- Holds a short whip aerial upright beside the top of a robot's lamp arch.
- Datum: the outer face of the arch's left leg; heights from the leg's top edge, lengths forward from the rear screw.
- Leg: two M5 threads in the face, 30 mm below the top, at 0 and 54 mm.
- Aerial: 45 g, 290 mm long, with an M8 stud that reaches 15 mm below its seat. It stands 19 mm out from the leg, at 58 mm, with its seat level with the leg's top. A lock nut 13 mm across flats holds it from below.
- A 4 mm lead leaves the stud downward.
- Shaken with 3 g; snow and salt.
- One per robot, 20 robots a year.

A 45 g aerial shaken with 3 g bends its seat with only 0.2 N m, so handling decides the thickness more than load. I fold an angle from 2 mm aluminium 5052-H32, which bends to a 2 mm inside radius without cracking. It is laser-cut and powder-coated.

The back is 95 mm long and 48 high, with two 5.5 mm holes for the leg's screws. The top reaches 32 mm out, and its 9 mm hole leaves 13 mm from the aerial's axis to the edge. Between the axis and the bend there are 15 mm, enough for the nut to turn.

The front screw lies almost below the aerial. With the screws 30 mm down, the stud's end stays 10 mm above the screw's head, so a key still reaches it from outside. The lead hangs free because the angle is open below.

The part in OpenSCAD (millimetres):

```openscad
// Whip bracket, placed as on the robot: x to its right, y forward, z up.
// The leg's outer face lies at x = -391, its top edge at z = 1060, and the rear screw at y = 242.

$fn = 96;
eps = 0.01;

PANEL = 2;  // thickness of the aluminium sheet
CLEAR_5 = 5.5;  // clearance holes for M5 and M8
CLEAR_8 = 9;
ARCH_X = 391;
ARCH_TOP = 1060;
WHIP_Y = 300;
WHIP_OUT = 19;
WHIP_BRACKET_Y = [225, 320];
WHIP_BRACKET_H = 48;
WHIP_SCREWS = [[242, 1030], [296, 1030]];

x = -ARCH_X;
out = -ARCH_X - WHIP_OUT - 13;
y0 = WHIP_BRACKET_Y[0];
y1 = WHIP_BRACKET_Y[1];
low = ARCH_TOP - WHIP_BRACKET_H;

function polar(r, angle, centre = [0, 0]) = centre + r * [cos(angle), sin(angle)];

// The section of a sheet along the top and down the leg, bent to an inside radius.
module fold(thickness, radius) {
    outer = radius + thickness;
    centre = [x - outer, ARCH_TOP - outer];
    step = 360 / $fn;
    polygon(concat(
        [[out, ARCH_TOP]],
        [for (a = [0:step:90]) polar(outer, 90 - a, centre)],
        [[x, low], [x - thickness, low]],
        [for (a = [0:step:90]) polar(radius, a, centre)],
        [[out, ARCH_TOP - thickness]]
    ));
}

module hole(d, depth = PANEL) {
    translate([0, 0, -depth - eps])
        cylinder(d = d, h = depth + 2 * eps);
}

difference() {
    translate([0, y1, 0])
        rotate([90, 0, 0])
            linear_extrude(y1 - y0)
                fold(PANEL, PANEL);

    for (at = WHIP_SCREWS)
        translate([x, at[0], at[1]])
            rotate([0, 90, 0])
                hole(CLEAR_5);

    translate([x - WHIP_OUT, WHIP_Y, ARCH_TOP])
        hole(CLEAR_8);
}
```
